Inside a tracked robot, one piece has to hold the battery down, even if the robot rolls over, and carry the circuit boards above it. From the hull's middle, with z from the floor's top, the 1.15 kg pack lies on two rubber rails, 6 thick, and fills x ±60, y −68 to 88 and z 6 to 46, with a foam pad on it that is 3 thick and should be squeezed to 2. M4 studs stand in the floor at (±74, −50) and (±74, 70). The boards, about 0.2 kg in all, have M3 holes at (±52, −60), (±52, 20), (±8, 40), (±52, 40), (±8, 68) and (±52, 68), and their undersides need air; pack and boards both get warm. Five a year.

The pack must be held in every direction, so the piece is a bridge that fits round it: 1.9 mm aluminium sheet, laser cut, with six bends. Pack and boards weigh only some 13 N. The squeezed foam and the knock of a rollover add to that, but even 300 N spread over the top, which spans 120.6 and is 80.6 wide beside its windows, gives 300 × 120.6 / 8 / (80.6 × 1.9² / 6) = 93 MPa, well under the 160 or so at which 5052-H32 sheet yields. So aluminium is chosen for its weight and because it needs no paint.

The underside of the top is at z 48, which squeezes the foam to 2. The legs' inner faces are at x ±60.3, and a tab, 30 wide, turns down at each end with the same 0.3 of play. The pack can't creep forward or back on a slope, yet it drops out freely once the bridge is off.

The feet reach out to x ±82 and have 5.5 holes over the M4 studs, which forgives the errors of four bends in a row. Each nut needs an M4 washer, 9 wide: with the stud 0.75 off centre, a bare nut, 7 across flats, would only just reach the hole's far edge. Twelve 4.2 holes take pressed-in standoffs for the boards. The two foremost lie 5.3 from the sheet's edge, where such standoffs ask about 6, so the edge is backed up in the press to keep it from bulging.

Three windows in each leg let air to the pack, and the standoffs leave room for air under the boards. Two more windows lighten the top.

CAD program (build123d, mm):

```python
"""Battery bridge. Holds the battery down and carries the boards. Here z counts from the ground, 49.21 below the floor's top."""

from math import atan2, cos, degrees, pi, radians, sin
from build123d import *

SIDES = (1, -1)  # left, right
THIN = 1.21
ALU = 1.9
ALU_R = 2
CLEAR = {3: 3.4, 4: 4.5, 5: 5.5, 6: 6.6}
PILLAR_HOLE = 4.2
BELLY_Z = 48
FLOOR_Z = BELLY_Z + THIN
BATTERY_X = 60
BATTERY_Y = (-68, 88)
BATTERY_H = 40
BATTERY_PLAY = 0.3
PAD_SEATED = 2
BATTERY_RAIL_T = 6
BATTERY_Z = FLOOR_Z + BATTERY_RAIL_T
BRIDGE_UNDER = BATTERY_Z + BATTERY_H + PAD_SEATED
BRIDGE_FOOT_X, BRIDGE_TAB_W, BRIDGE_TAB_H = 82, 30, 14
BRIDGE_STUDS = [(s * 74, y) for s in SIDES for y in (-50, 70)]
BOARD_Y = -20
BOARD_HOLES = [(s * 52, t * 40) for s in SIDES for t in SIDES]
DRIVER_X = 30
DRIVER_Y = 60
DRIVER_HOLES = [(s * 22, t * 14 - 6) for s in SIDES for t in SIDES]
PILLARS = [(x, BOARD_Y + y) for x, y in BOARD_HOLES] + [(s * DRIVER_X + x, DRIVER_Y + y) for s in SIDES for x, y in DRIVER_HOLES]


def polar(r, angle, centre=(0, 0)):
    return centre[0] + r * cos(radians(angle)), centre[1] + r * sin(radians(angle))


def bearing_to(point, origin=(0, 0)):
    return degrees(atan2(point[1] - origin[1], point[0] - origin[0]))


def outline(points, plane=Plane.XY):
    """A polygon; a third number rounds that corner."""
    corners = [p[:2] for p in points]
    area = sum(a[0] * b[1] - a[1] * b[0] for a, b in zip(corners, corners[1:] + corners[:1]))
    with BuildSketch(plane) as shape:
        Polygon(*(corners if area > 0 else corners[::-1]), align=None)
        for x, y, r in (p for p in points if len(p) == 3):
            fillet(shape.vertices().sort_by_distance((x, y, 0))[0], r)
    return shape.sketch


def folded(points, thickness, radius, plane):
    """The section of a bent sheet whose one face follows the points, with the metal on its left."""
    ways = [radians(bearing_to(b, a)) for a, b in zip(points, points[1:])]
    near, far = [], []
    for point, into, out in zip(points, ways[:1] + ways, ways + ways[-1:]):
        turn = (out - into + pi) % (2 * pi) - pi
        radii = [(), ()] if abs(turn) < 1e-9 else [(radius + thickness,), (radius,)][:: 1 if turn > 0 else -1]
        near.append((*point, *radii[0]))
        far.append((*polar(thickness / cos(turn / 2), degrees(into + turn / 2) + 90, point), *radii[1]))
    return outline(near + far[::-1], plane)


def facing(y):
    """Sketch x is the robot's x, sketch y its z; it faces the nose."""
    return Plane.XZ.offset(-y)


ABOVE = (Align.CENTER, Align.CENTER, Align.MIN)

leg, front, rear = BATTERY_X + BATTERY_PLAY, BATTERY_Y[0] - BATTERY_PLAY, BATTERY_Y[1] + BATTERY_PLAY
left, tab = [(leg, BRIDGE_UNDER), (leg, FLOOR_Z), (BRIDGE_FOOT_X, FLOOR_Z)], BRIDGE_UNDER + ALU - BRIDGE_TAB_H
with BuildPart() as bridge:
    extrude(folded([(-x, z) for x, z in left[::-1]] + left, ALU, ALU_R, facing(rear - ALU_R - 1)), rear - front - 2 * ALU_R - 2)
    extrude(folded([(front, tab), (front, BRIDGE_UNDER), (rear, BRIDGE_UNDER), (rear, tab)], ALU, ALU_R, Plane.YZ), BRIDGE_TAB_W / 2, both=True)
    with Locations([(x, y, FLOOR_Z) for x, y in BRIDGE_STUDS]):
        Cylinder(CLEAR[5] / 2, ALU, align=ABOVE, mode=Mode.SUBTRACT)
    with Locations([(x, y, BRIDGE_UNDER) for x, y in PILLARS]):
        Cylinder(PILLAR_HOLE / 2, ALU, align=ABOVE, mode=Mode.SUBTRACT)
    with BuildSketch(Plane.YZ), Locations((sum(BATTERY_Y) / 2, (FLOOR_Z + BRIDGE_UNDER + ALU) / 2)), GridLocations(50, 0, 3, 1):  # air for the battery
        RectangleRounded(40, 18, 5)
    extrude(amount=BRIDGE_FOOT_X, both=True, mode=Mode.SUBTRACT)
    with BuildSketch(Plane.XY.offset(BRIDGE_UNDER)), Locations((0, BOARD_Y)), GridLocations(48, 0, 2, 1):
        RectangleRounded(38, 70, 5)
    extrude(amount=ALU, mode=Mode.SUBTRACT)

result = bridge.part
```
